In a robot's forearm, a belt pulley turns on a fixed pin of 14.99 mm diameter, and this part keeps the pulley's outer bearing from wandering toward the forearm's side. From the forearm's middle plane, the bearing's outer face is at 48.5 mm and the side's inner face at 68 mm, where the pin also ends and is clamped by a screw; the bearing is 15 × 28 × 7 mm, and its inner ring is about 19 mm across at the face. The part stands still with the pin, must not load the bearing when that screw is tightened, takes only light side force from the belts, and is needed 240 times a year.

The gap between bearing and forearm side is 19.5 mm, and the spacer is 19.4 mm long. The missing 0.1 mm matters: the end screw pulls the side against the pin and not against the spacer, so the bearing gets no axial preload. A tolerance on the spacer alone cannot secure it: the ±0.2 mm usual for a turned length can use it up, but so can the ±0.3 mm usual for the pin's 46 mm from collar to end, and the screw would then squeeze the bearing. Each spacer must therefore be turned a little long, then faced and chamfered to 0.1 to 0.2 mm less than the gap measured from the bearing to the pin's end, with the pulley pushed inward against the collar. The pulley can still move by no more than that gap, 0.2 mm with the shortest spacer, and the bearings' own play.

The outside is 19 mm, the size of the inner ring's face. A larger sleeve would rub on the seal or the turning outer ring. The bore is 15.1 mm and slides freely on the 14.99 mm pin, which does the locating; a close fit would only make assembly harder.

With a wall of about 2 mm and little side force, 6061 is strong enough and light at the end of an arm. The piece is turned and parted off from bar, with 0.3 mm chamfers so that no burr holds it away from the bearing.

The model, in CadQuery:

```python
"""Side jack spacer. z = 0 is its end at the bearing, 48.5 mm from the forearm's middle plane; z runs outward to the forearm's side."""

import cadquery as cq

TRACK = 5.5
SIDE_TRACK = 41.5
JACK_BEARING, JACK_COLLAR, JACK_FLANGE, JACK_PLAY = (15, 28, 7), (19, 22), (32, 42, 1.5), 0.1  # 6902; diameter, which this spacer shares, and half length of the collar in the middle of the pin
FOREARM_Y = 72
SIDE_T = 4
FOREARM_IN = FOREARM_Y - SIDE_T

SIDE_JACK_END = SIDE_TRACK + TRACK + JACK_FLANGE[2]
bore = JACK_BEARING[0]
diameter = JACK_COLLAR[0]
length = FOREARM_IN - JACK_PLAY - SIDE_JACK_END

sleeve = (
    cq.Workplane("XY")
    .circle(diameter / 2)
    .circle((bore + 0.1) / 2)
    .extrude(length)
    .faces("|Z")
    .edges()
    .chamfer(0.3)
)

result = sleeve
```
